Wires run through the middle of a robot joint, inside a motor shaft that spins up to 2,400 rpm. They need a guard that turns slowly with the joint's output and drives its encoder. Positions are measured from the guard's front end.

- Output flange: seat 25.02 mm in diameter from 0 to 11, with a 23 mm hole ahead of it.
- Motor shaft: bore 31, from 25 to 186.5. No contact allowed.
- Ball bearing 25 × 32 × 4, from 188.4 to 192.4.
- Encoder ring: 6.5 long, M24 × 0.5 with a plain pilot, resting on a 0.5 mm shim whose front is at 196.7.
- A finished harness must pass, with a plug 20 mm across its corners.
- Load: bearing drag only.
- Make 800 a year.

The plug sets the bore: 21 mm passes its 20 mm corners. The load is only drag, so a drawn 6061-T6 tube of 26 by 21 will do, and only its ends need turning.

A 26 mm outside leaves 2.5 mm all round inside the spinning shaft. The front is turned to 25 mm for 11.5 mm and bonded into the output flange. Its end butts on the step round the 23 mm hole, which fixes its depth.

The rear has a 24.98 mm journal that slides into the ball bearing, so the long tube is held at both ends. Behind it a step down to 24 mm gives the shim a square face, then the fine thread takes the encoder ring. The wall there is 1.5 mm before the thread is cut. Total length is 203.7 mm. Both mouths of the bore are chamfered for the wires, and the tube is anodised.

The part in OpenSCAD (millimetres):

```openscad
// Large cable tube. z = 0 is the reducer's seat in the housing; the tube's front end lies at z = -31, and its rear points to +z.

$fn = 96;

true_fit = 0.02;  // of the pilots and seats that centre the wave generator and the encoder rings

tube = 26;
tube_bore = 21;
tube_seat = 25;
tube_tail = 24;

front_thick = 8;  // front flange at its hub
rear_wall = 10;  // the sleeve's rear wall
post = 6;
board = 1.6;
ring_long = 6.5;
ring_gap = 0.5;
ring_chip = 1;
shim = 0.5;  // under each ring; chosen from 0.1 to 1 at assembly, to set its gap
carrier_disc = 4.5;
mouth_bush_long = 4;  // where the harness leaves the output flange

gear_flange = 12;
gear_depth = 42;
gear_out = 23;
motor_stack = 50;
motor_winding = 7;
motor_room = 1.5;
brake_long = 24;
tube_boss = 3;  // the output flange's pilot in the reducer

// Levels run from the reducer's seat toward the cap.
stack = gear_depth + front_thick + motor_room + motor_winding;
wall = stack + motor_stack + motor_winding + motor_room;
brake_z = wall + rear_wall;
deck = brake_z + brake_long;
carrier = deck + post + board;  // its disc lies between the two readers
output_ring = carrier + carrier_disc + board + ring_chip + ring_gap;  // its face

// A closed outline. A third number chamfers that corner.
function corners(points) = let (n = len(points)) [
    for (k = [0 : n - 1])
        let (p = points[k], a = [p[0], p[1]])
        each len(p) == 3
            ? [for (q = [points[(k + n - 1) % n], points[(k + 1) % n]])
                let (b = [q[0], q[1]])
                a + (b - a) * p[2] / norm(b - a)]
            : [a]
];

// It turns with the output, guides the wires, runs in the carrier's ball bearing and carries the output encoder's ring.
module cable_tube() {
    front = mouth_bush_long - gear_out - gear_flange;
    boss = tube_boss - gear_out;
    journal = (tube_seat - true_fit) / 2;
    step = output_ring - shim;
    end = output_ring + ring_long;

    rotate_extrude()
        polygon(corners([
            [tube_bore / 2, front, 0.3],
            [tube_seat / 2, front, 0.3],
            [tube_seat / 2, boss + 0.5],
            [tube / 2, boss + 0.5],
            [tube / 2, deck],
            [journal, deck],
            [journal, step, 0.2],
            [tube_tail / 2, step],
            [tube_tail / 2, end, 0.3],
            [tube_bore / 2, end, 0.3]
        ]));
}

cable_tube();
```
